A rover's driving cameras slide sideways on a rail to change their stereo baseline, and tip down by hand. Design the stand between one camera and the rail.

Datum: rail top z = 0, x in the viewing direction, y along the slot.
- Rail: 3 mm plate with a slot 6.05 mm wide and 77 mm long. The camera must travel 50 mm along it and stay square within 0.2 degrees. It is clamped from below.
- Camera: 0.5 kg, with its weight about 40 mm ahead of its pivot. The neck is 36 mm wide, with an M5 thread in each side on the pivot axis. The neck reaches 10 mm below the pivot when level and 11.2 mm when tipped 20 degrees, and the flat belly lies 13 mm above the pivot.
- Tipping: from level to 20 degrees down, with a firm stop at both ends, held by the pivot screws.
- Indoor use in dust.
- Quantity: 20 a year.

The camera needs a fork, and a U of sheet is the simplest one. I fold it from 3 mm 5052-H32, with 36 mm between the cheeks and a length of 28 mm.

The slot leaves 77 - 50 = 27 mm for whatever guides the stand. Two 6 mm pins, 21 mm apart, fill that exactly. With 0.05 mm of play they hold the camera square within 0.14 degrees. Their holes are 5.98 mm for a press fit, and just fit on the flat between the bends. They end 0.5 mm from the bends and 3.2 mm from the nut's hole, and folding and clinching would pull them out of round, so they are drilled and reamed only after both. An 8.7 mm hole in the middle takes a clinched M6 nut for the clamp screw.

The nut's top is 7 mm above the rail. With the pivot at 20 mm, the neck passes 3 mm over it when the camera is level, and 1.8 mm over it at 20 degrees down.

The cheeks' top edges are the stops. The rear land is level at 33 mm, where the belly rests when the camera looks straight ahead. The front land falls at 20 degrees and meets the belly at the other end.

The part in build123d (millimetres):

```python
"""Camera stand. The camera's belly meets the cheeks' rear land when it is level, and their front land when it looks 20 degrees down."""

import math
from build123d import *

HEAVY, THICK, THIN = 4, 3, 2  # the three sheet gauges
BEND_R = {HEAVY: 5, THICK: 4, THIN: 2}
CLEAR = {3: 3.4, 4: 4.5, 5: 5.5, 6: 6.6}  # ISO 273 clearance holes
CLINCH = {4: (7.9, 2, 5.4), 5: (8.7, 2, 6.4), 6: (11, 4, 8.7)}  # body, height, shank
PRESS = 0.02
NAV_DOWN = 20
NAV_NECK = 13
STAND_GAP = 36
STAND_PIVOT = 20
STAND_L = 28
STAND_PIN = 6
STAND_PINS = (-10.5, 10.5)


def facing(point, way, x_way=None):
    """A place at point whose z points along way."""
    return Location(Plane(origin=point, x_dir=x_way, z_dir=way))


def wall_places(xs, y, z):
    """Places on a left and a right wall, facing outward."""
    return [facing((x, side * y, z), (0, side, 0), (1, 0, 0)) for side in (1, -1) for x in xs]


def outline(points, radius=0):
    """A polygon; a point (x, y, r) has a radius of its own."""
    radii = [p[2] if len(p) > 2 else radius for p in points]
    corners = [p[:2] for p in points]
    if sum(a[0] * b[1] - a[1] * b[0] for a, b in zip(corners, corners[1:] + corners[:1])) < 0:
        corners, radii = corners[::-1], radii[::-1]
    with BuildSketch() as sketch:
        Polygon(*corners, align=None)
        for corner, r in zip(corners, radii):
            if r:
                fillet(sketch.vertices().sort_by_distance(corner)[0], r)
    return sketch.sketch


def folded(line, t, r=None):
    """The section of a folded sheet: line is one face, and the metal lies to its left."""
    r = r or BEND_R[t]
    points = [Vector(p) for p in line]
    ways = [(b - a).normalized() for a, b in zip(points, points[1:])]
    near, far = [], []
    for point, before, after in zip(points, ways[:1] + ways, ways + ways[-1:]):
        middle = (before + after) / (1 + before.dot(after))
        turn = before.cross(after).Z
        radii = (0, 0) if abs(turn) < 1e-6 else (r + t, r) if turn > 0 else (r, r + t)
        near.append((point.X, point.Y, radii[0]))
        far.append((point.X - t * middle.Y, point.Y + t * middle.X, radii[1]))
    return outline(near + far[::-1])


def fork(gap, length, pivot, t, top):
    """A U of sheet with a pivot hole in each cheek; top is the cheeks' upper outline."""
    half, bend = gap / 2 + t, BEND_R[t] + t
    with BuildPart() as bracket:
        extrude(Plane.YZ * folded([(-half, bend + 2), (-half, 0), (half, 0), (half, bend + 2)], t), length / 2, both=True)
        for side in (1, -1):
            extrude(Plane.XZ.offset(side * (half - t / 2)) * outline([(-length / 2, bend), (length / 2, bend), *top]), t / 2, both=True)
        with Locations(*wall_places([0], half, pivot)):
            Hole(CLEAR[5] / 2, 2 * t)
    return bracket.part


half, land, ridge = STAND_L / 2, STAND_PIVOT + NAV_NECK, NAV_NECK * math.tan(math.radians(NAV_DOWN / 2))
with BuildPart() as stand:
    add(fork(STAND_GAP, STAND_L, STAND_PIVOT, THICK, [(half, land - (half - ridge) * math.tan(math.radians(NAV_DOWN)), 3), (ridge, land, 30), (-half, land, 3)]))
    Hole(CLINCH[6][2] / 2)
    with Locations(*[(0, y) for y in STAND_PINS]):
        Hole((STAND_PIN - PRESS) / 2)

result = stand.part
```
